Under a mower's blade motor, wet clippings fly about and would pack into the openings round the shaft. A shield has to cover them.

Heights are measured down from the motor housing's flat underside.
- The underside is ringed by a skirt; the space inside it has a radius of 32 mm.
- Four M4 screws, on a 38 mm circle at 45° to the axes, hold the motor. They pass through the shield, and their heads, 2.2 mm high, lie under it.
- A spinning neck, 16 mm across, passes through the middle.
- The spinning flange of the blade hub, 38 mm across, begins 6 mm down and runs under the screw heads.
- The motor must stay tight through vibration and warmth.
- 12,000 a year.

The shield lies in the clamped joint of the motor screws. Plastic there would creep and let the motor loosen, so it is sheet metal; aluminium 5052 does not rust in wet grass.

At 2 mm thick, shield and screw heads together take 4.2 mm of the 6 mm above the spinning flange and leave 1.8.

The disc is 31 mm in radius, 1 mm inside the skirt. Its 18 mm bore leaves 1 mm round the neck, enough to run free and little for grass to enter. Four 4.5 mm holes take the screws.

All of it is flat, so one compound die pierces and blanks it in a single stroke.

The model, in CadQuery:

```python
"""Blade shield. z points up from its lower face; the motor housing's underside lies at z = 2."""

import cadquery as cq

MOTOR_SCREWS = 19
SHIELD_R, SHIELD_T, SHIELD_BORE = 31, 2, 18

result = (
    cq.Workplane("XY")
    .circle(SHIELD_R)
    .circle(SHIELD_BORE / 2)
    .polarArray(MOTOR_SCREWS, 45, 360, 4)
    .circle(2.25)
    .extrude(SHIELD_T)
)
```
